Four toothed cores, each 13 mm long, make up the rotor of a stepping motor with 200 steps a turn, and this is the sheet that they are stacked from, three million a year. It turns inside a toothed 52.2 mm bore with as small a gap as grinding allows, in a field of up to 2,500 Hz, and presses on a shaft knurled to 20.2 mm that has one groove, 4 mm wide with its floor 8.7 mm from the axis. Cores on either side of a magnet must stand half a tooth pitch apart although they share that groove, and the rotor passes on up to 7 N m. Each core is 25 of these sheets on a 0.5 mm end sheet, which has 1.5 mm holes through it in place of pits and pegs, so that no peg stands out of the core's face.

Two hundred steps with four switching states need 50 teeth, at 7.2°. The sheet is 0.5 mm M400-50A, thin enough for 2,500 Hz, and its 52.06 mm rim leaves a gap of 0.07 mm once the finished rotor is ground.

The gaps between teeth are 1.95 mm wide at the rim and 1.2 mm at the root, 1.5 mm deep, so the teeth take 0.4 of the pitch and thicken inward.

A tab 3.88 mm wide finds the shaft's groove. The teeth sit a quarter pitch, 1.8°, off the tab. A core that is turned over therefore lands 3.6° away, and one die serves both kinds of core. The 20 mm bore presses on the knurl, which carries the torque.

Four half-sheared pegs on a 19 mm radius, 0.25 mm high, lock each sheet into the pits of the one before, or the first into the end sheet's holes, as it leaves the punch, so no glue is needed.

The part in FreeCAD (millimetres):

```python
"""Rotor lamination."""

import math

import FreeCAD as App
import Part
from FreeCAD import Vector

SHEET = 0.5
BORE_D = 52.2
PIT_D, PIT_DEPTH, PEG_GRIP = 1.5, 0.25, 0.02
ROTOR_PEGS = (19, 4)
AIR_GAP = 0.07
ROTOR_D = BORE_D - 2 * AIR_GAP
ROTOR_TEETH = 50
ROTOR_GAP = (1.95, 1.2, 1.5)
TOOTH_OFFSET = 90 / ROTOR_TEETH  # a quarter pitch from the tab: a core that is turned over lies half a pitch off
CORE_BORE = 20
TAB_WIDTH, TAB_TIP = 3.88, 8.9  # the tab finds the tooth; a blade of the pressing fixture lines it up, and the knurl keeps it so
ORIGIN, UP = Vector(0, 0, 0), Vector(0, 0, 1)


def tooth_gap(tip_r, gap, way):
    """Corners of the gap between two teeth on +x, from just clear of the tips; way: 1 in a bore, -1 on a rim."""
    wide, narrow, depth = gap
    clear = 0.2
    mouth = wide + (wide - narrow) * clear / depth
    near, far = tip_r - way * clear, tip_r + way * depth
    return [(near, -mouth / 2), (far, -narrow / 2), (far, narrow / 2), (near, mouth / 2)]


def core_bore():
    """The bore, with the tab left standing in it."""
    r, x = CORE_BORE / 2, TAB_WIDTH / 2
    y = math.sqrt(r**2 - x**2)
    left, right = Vector(-x, y, 0), Vector(x, y, 0)
    arc = Part.Arc(left, Vector(0, -r, 0), right).toShape()
    tab = Part.makePolygon([right, Vector(x, TAB_TIP, 0), Vector(-x, TAB_TIP, 0), left])
    return Part.Face(Part.Wire([arc] + tab.Edges)).extrude(Vector(0, 0, SHEET))


def rotor_blank():
    corners = [Vector(x, y, 0) for x, y in reversed(tooth_gap(ROTOR_D / 2, ROTOR_GAP, -1))]
    gap = Part.Face(Part.makePolygon(corners + corners[:1])).extrude(Vector(0, 0, SHEET))
    gaps = [gap.rotated(ORIGIN, UP, 90 + TOOTH_OFFSET + i * 360 / ROTOR_TEETH) for i in range(ROTOR_TEETH)]
    return Part.makeCylinder(ROTOR_D / 2, SHEET).cut(gaps + [core_bore()])


blank = rotor_blank()
peg_r, peg_count = ROTOR_PEGS

pits, pegs = [], []
for i in range(peg_count):
    angle = math.radians(i * 360 / peg_count)
    x, y = peg_r * math.cos(angle), peg_r * math.sin(angle)
    pits.append(Part.makeCylinder(PIT_D / 2, PIT_DEPTH, Vector(x, y, 0)))
    pegs.append(Part.makeCylinder((PIT_D + PEG_GRIP) / 2, PIT_DEPTH, Vector(x, y, SHEET)))

result = blank.cut(pits).fuse(pegs).removeSplitter()
Part.show(result)
```
